A sliding wedge lifts the wafer in a mask aligner. One part, screwed in from outside, must seat the wedge's return spring and end the wedge's travel.

Distances run outward from the lift's vertical axis, along the wedge.

- The wedge's end is at 34 mm when the wafer touches the mask. It must stop at 35.5, adjustable on the finished machine and then locked. 3 mm of wedge travel is 1 mm of lift. The rounded end of the wedge's slot in the drum stops it at 35.5 too.
- Spring: 7.5 mm outside, 6.1 inside, with its outer end at 58.
- The drum has an M10x1 thread from 50 to 65, an 8.5 mm bore further in, and a flat round the thread at 65 for a 3 mm lock nut.
- A table lies 10 mm below the axis. Outside the drum there is room to 84 mm.
- A user who winds on against the stop can push with 400 N.
- 30 a year.

Stop and spring seat lie on one axis, so one turned plug does both. A 5 mm nose passes through the spring and meets the wedge, and the shoulder behind it carries the spring.

The nose is 58 - 35.5 = 22.5 mm long. It has 0.55 mm of air all round inside the spring. Its chamfered tip is 4 mm across, so 400 N gives 400 / 12.6 = 32 MPa. That is little for stainless steel 303, which turns well and needs no coating.

The M10x1 thread sets the stop: one turn shifts it by 1 mm, or 0.33 mm of lift. From 35.5 it can only be set inward, because the slot lets the wedge go no further out. So the stop is only half as adjustable as it must be. The slot in the drum must end 1 mm further out; then the nose alone stops the wedge, and can be set a turn outward too. The threaded part is 17 mm long. 7 mm sit in the drum, 3 take the lock nut, and 7 remain outside for adjustment and the thread relief.

The fluted head is 14 mm in diameter for the fingers. It clears the table by 3 mm and ends at 80 mm.

The part in FreeCAD (millimetres):

```python
"""Spring plug. Seats the wedge's spring; its nose ends the wedge's travel, a little past contact.

The origin lies in the spring's seat, 58 mm from the lift's vertical axis; z points outward.
"""

import math
import FreeCAD as App
import Part
from FreeCAD import Vector

RELIEF = {0.5: (0.8, 1), 0.7: (1.1, 1.5), 0.75: (1.2, 2), 0.8: (1.3, 2), 1: (1.6, 2), 1.25: (2, 2.5), 1.5: (2.3, 3), 2: (3, 4)}  # DIN 76, by pitch: under the diameter, wide


def polar(r, angle, z=0):
    return Vector(r * math.cos(math.radians(angle)), r * math.sin(math.radians(angle)), z)


def circle_of(n, d, z=0, start=0):
    return [polar(d / 2, start + k * 360 / n, z) for k in range(n)]


LIFT_STROKE = 5
WEDGE_TRAVEL = 15
WEDGE_SPRING_L = 24
PLUG_NOSE_D = 5
PLUG_THREAD_L = 17
PLUG_HEAD = (14, 5)
LIFT_RESERVE = 0.5  # the wedge runs on past contact: a thinner wafer reaches the mask too, and a spring in the lift takes up the rest
WEDGE_RESERVE = LIFT_RESERVE * WEDGE_TRAVEL / LIFT_STROKE


def section(*points):
    """Half section of a turned piece, from diameters and heights."""
    corners = [Vector(d / 2, 0, z) for d, z in points]
    return Part.Face(Part.makePolygon(corners + corners[:1]))


def stud(d, pitch, tip, shoulder):
    """Half section of a male thread, from its chamfered tip to the relief at its shoulder."""
    under, wide = RELIEF[pitch]
    way = math.copysign(1, shoulder - tip)
    return [(d - under, tip), (d, tip + way * under / 2), (d, shoulder - way * wide), (d - under, shoulder - way * wide), (d - under, shoulder)]


def flutes(d, count, width, z):
    return [Part.makeCylinder(width / 2, z[1] - z[0], p) for p in circle_of(count, d + width / 2, z[0])]


(head, high), nose = PLUG_HEAD, WEDGE_RESERVE - WEDGE_SPRING_L
plug = section((0, nose), (PLUG_NOSE_D - 1, nose), (PLUG_NOSE_D, nose + 0.5), (PLUG_NOSE_D, 0), *stud(10, 1, 0, PLUG_THREAD_L),
               (head, PLUG_THREAD_L), (head, PLUG_THREAD_L + high), (0, PLUG_THREAD_L + high)).revolve(Vector(0, 0, 0), Vector(0, 0, 1), 360)
plug = plug.cut(flutes(head, 12, 2, (PLUG_THREAD_L, PLUG_THREAD_L + high)))

result = plug
Part.show(result)
```
